- Job: bottom plate of a folding quadcopter's body. Datum: its centre, x sideways, y to the rear.
- Above it, four arm hinges, each held by four M2.5 screws. In every quadrant these sit at (38.9, 25.1), (25.1, 38.9), (52.7, 38.9) and (38.9, 52.7) mm.
- On top of the hinges, an upper plate ties them together, 29.6 mm above this one.
- Below it, left and right, a leg flange covers x = 22 to 48 mm, and reaches 55 mm only beyond y = ±28 mm. It shares the hinge screws on its side.
- Four M3 posts below, on a 50 mm square, carry 5 N.
- A controller board on top has M3 holes on a 30.5 mm square.
- Equipment is strapped on, mainly fore and aft.
- Each hinge pushes or pulls in the plate's plane with 90 N. A landing puts 5.4 N m into one leg flange.
- At the plate's height, folded arms come within 73 mm of the centre on the diagonals.
- Used outdoors on damp grass; 1,500 a year.

The main load lies in the plane of the plate, so thin carbon-epoxy sheet suits it: 90 N over a 40 × 1.6 mm strip is 1.4 MPa. A landing's 5.4 N m goes through the shared screws into two hinges, and the two plates hold these 29.6 mm apart: 5.4 / 0.0296 = 182 N in the plane, or 91 N at each hinge. Even on top of the 90 N that makes only 2.8 MPa. It is routed from 1.6 mm sheet, which needs no tooling.

The outline is 112 mm square. That leaves 1.9 mm of land outside the outermost hinge holes, which is tight, but even when a landing's 91 N comes on top of the 90 N, four screws share the 181 N, about 45 N each. A full corner would reach 79 mm and strike a folded arm, so 14 mm is cut off each, which brings it to 69 mm.

Four strap slots lie at the front and four at the back. Each side has only the outermost one, because the leg flange would cover the others. The central window is kept to 27 mm, so that 4.5 mm of sheet remains between it and the board's holes. Screw holes are 2.8 mm for M2.5 and 3.3 mm for M3.

CAD program (CadQuery, mm):

```python
"""Lower plate."""

import cadquery as cq

M25_CLEAR = 2.8
M3_CLEAR = 3.3
SHEET = 1.6
PLATE, PLATE_CORNER, PLATE_ROUND = 112, 14, 4
HINGE_R = 55
HINGE_PITCH = 19.5
STRAP_W = 3
STRAP_SLOTS = [(26.5, 27), (34.5, 31), (42.5, 37), (50.5, 43)]  # distance from the centre, length
LOWER_WINDOW = dict(size=27, corner=9, bar=3, hub=10, hole=5)
WINDOW_ROUND = 0.8
BOARD_PITCH = 30.5  # standard pattern of flight controllers and four-in-one speed controllers
POST_PITCH = 50


def cross_window(size, corner, bar, hub, hole):
    """Four panes round a pierced hub."""
    cross = (
        cq.Workplane("XY")
        .rect(2 * size, bar)
        .extrude(SHEET)
        .union(cq.Workplane("XY").rect(bar, 2 * size).extrude(SHEET))
        .union(cq.Workplane("XY").circle(hub / 2).extrude(SHEET))
    )
    return (
        cq.Workplane("XY")
        .rect(size, size)
        .extrude(SHEET)
        .edges("|Z")
        .fillet(corner)
        .cut(cross)
        .edges("|Z")
        .filter(lambda e: min(abs(e.Center().x), abs(e.Center().y)) < bar / 2 + 0.01)
        .fillet(WINDOW_ROUND)
        .union(cq.Workplane("XY").circle(hole / 2).extrude(SHEET))
    )


def centre_plate(window, side_slots):
    """The plate's outline, strap slots, window, holes for hinges and posts."""
    plate = (
        cq.Workplane("XY")
        .rect(PLATE, PLATE)
        .extrude(SHEET)
        .edges("|Z")
        .chamfer(PLATE_CORNER)
        .edges("|Z")
        .fillet(PLATE_ROUND)
        .cut(cross_window(**window))
        .faces(">Z")
        .workplane(origin=(0, 0, 0))
    )
    for distance, length in STRAP_SLOTS:
        plate = plate.pushPoints([(0, distance), (0, -distance)]).slot2D(length, STRAP_W).cutThruAll()
    for distance, length in side_slots:
        plate = plate.pushPoints([(distance, 0), (-distance, 0)]).slot2D(length, STRAP_W, 90).cutThruAll()

    # the hinges sit on the diagonals
    half = HINGE_PITCH / 2
    hinge_holes = [
        (x + dx, y + dy)
        for x, y in ((HINGE_R, 0), (0, HINGE_R), (-HINGE_R, 0), (0, -HINGE_R))
        for dx in (-half, half)
        for dy in (-half, half)
    ]
    return (
        plate.rarray(POST_PITCH, POST_PITCH, 2, 2)
        .circle(M3_CLEAR / 2)
        .cutThruAll()
        .transformed(rotate=(0, 0, 45))
        .pushPoints(hinge_holes)
        .circle(M25_CLEAR / 2)
        .cutThruAll()
    )


result = (
    centre_plate(LOWER_WINDOW, STRAP_SLOTS[-1:])
    .faces(">Z")
    .workplane(origin=(0, 0, 0))
    .rarray(BOARD_PITCH, BOARD_PITCH, 2, 2)
    .hole(M3_CLEAR)
)
```
